This is the front of an operator box, with six controls in it; one per machine, 60 a year.

It fills an opening 390 mm wide and 225 mm high between two posts, the deck and a top rail. Posts and rail have slots 8.2 mm wide and 12.5 mm deep, with lips 4.3 mm thick. The top rail goes on last. There must be no screws to be seen.

Controls for 22 mm holes, as left/right of the middle and height above the deck, seen by the operator: main switch 145 left, 63; mode selector 70 left, 87; start 70 left, 40; key 60 right, 87; reset 60 right, 40; emergency stop 135 right, 63. A bracket close behind takes the push on them. An M4 earth stud goes into a 4 mm hole at 40 left, 145.

The slots hold the panel, so it needs no screws. It is 1.5 mm DC01, laser cut, with both sides folded back to a depth of 7.6 mm. In a slot of 8.2 mm that leaves 0.6 mm of play, so the panel slides down but hardly rattles. A bare 1.5 mm edge would.

The folds reach 4 mm into each slot, just within its 4.3 mm lips. At the corners the sheet stays flat as ears 14 mm high that reach 12 mm in, half a millimetre short of the slot's floor. They keep the panel from slipping out at one side. The top edge runs 12 mm up into the rail's slot, which gives a sheet 237 mm high; the bottom edge stands on the deck.

The controls' holes are 22.5 mm. Thin sheet is enough here because the bracket behind carries the push. The small reliefs at the ends of the folds keep the ears flat.

The model, in build123d:

```python
"""Operator panel.

The origin is the middle of the bottom edge, on the front face: x runs to the operator's left, y up from the deck and z back into the box.
CONTROLS lists heights above the floor, from which DECK_Z is taken.
"""

from build123d import *

WIDTH = 470
FRAME_Z1 = 605
BAR = 40
SLOT_DEPTH = 12.5
CROSS_L = WIDTH - 2 * BAR
DECK_T = 20
DECK_Z = FRAME_Z1 + DECK_T
BOX_H = 265
INSET_T, INSET_DEEP, INSET_IN = 1.5, 7.6, 4  # panels whose folded edges lie in the slots
INSET_REACH, INSET_EAR = SLOT_DEPTH - 0.5, 14  # their ears and top edge end just short of the slots' floors
INSET_W, INSET_H = CROSS_L + 2 * INSET_IN, BOX_H - BAR + INSET_REACH
BUTTON_HOLE = 22.5  # IEC 60947-5-1, 22 mm devices
CONTROLS = {"Main switch": (145, 688), "Mode selector": (70, 712), "Start button": (70, 665), "Key switch": (-60, 712), "Reset button": (-60, 665), "Emergency stop": (-135, 688)}
PANEL_STUD = (40, 145)
STUD_D = 4
ADD, CUT = Mode.ADD, Mode.SUBTRACT


def outline(*corners):
    """A sketch through corners (x, y) or (x, y, radius)."""
    points = [c[:2] for c in corners]
    if sum(a[0] * b[1] - a[1] * b[0] for a, b in zip(points, points[1:] + points[:1])) < 0:
        points.reverse()
    with BuildSketch() as shape:
        Polygon(*points, align=None)
        for x, y, *radius in corners:
            if radius and radius[0]:
                fillet(shape.vertices().sort_by_distance((x, y, 0))[0], radius[0])
    return shape.sketch


def rod(d, z0, z1, mode=ADD):
    add(Solid.make_cylinder(d / 2, abs(z1 - z0), Plane((0, 0, min(z0, z1)))), mode=mode)


def bore(d, z0, z1):
    rod(d, z0, z1, CUT)


def drilled(places, d, depth):
    with Locations(*places):
        bore(d, 0, -depth)


def flange(edge, along, out, t, radius, height):
    """A sheet's flange, folded up by 90 degrees: edge is the middle of its outer corner, out points away from the sheet."""
    bend = outline((-radius - t, 0), (0.001, 0, radius + t), (0.001, height), (-t, height), (-t, t, radius - 0.001), (-radius - t, t))
    extrude(Plane(edge, x_dir=out, z_dir=Vector(out).cross(Vector(0, 0, 1))) * bend, along / 2, both=True)


def inset_side(w, h):
    """One side's edge from the bottom up: an ear, the root of the fold between its reliefs, and an ear."""
    ear, root = w / 2 - INSET_IN + INSET_REACH, w / 2 - 2 * INSET_T
    low = [(ear, 0), (ear, INSET_EAR), (root - 1, INSET_EAR), (root - 1, INSET_EAR + 2), (root, INSET_EAR + 2)]
    return low + [(x, h - z) for x, z in low[::-1]]


def inset_face(w, h, notches=()):
    side = inset_side(w, h)
    steps = [p for y0, y1, z in sorted(notches) for p in ((y0, 0), (y0, z), (y1, z), (y1, 0))]
    return [p for p in steps if steps.count(p) == 1] + side + [(-x, z) for x, z in side[::-1]]


CONTROL_HOLES = [(y, z - DECK_Z, BUTTON_HOLE) for y, z in CONTROLS.values()]
w = INSET_W
h = INSET_H
holes = CONTROL_HOLES + [(*PANEL_STUD, STUD_D)]
notches = ()

with BuildPart() as sheet:
    extrude(outline(*inset_face(w, h, notches)), INSET_T)
    for way in (-1, 1):
        flange((way * w / 2, h / 2, 0), h - 2 * INSET_EAR - 4, (way, 0, 0), INSET_T, INSET_T, INSET_DEEP)
    for x, y, d in holes:
        drilled([Pos(x, y, INSET_T)], d, INSET_T)

result = sheet.part
```
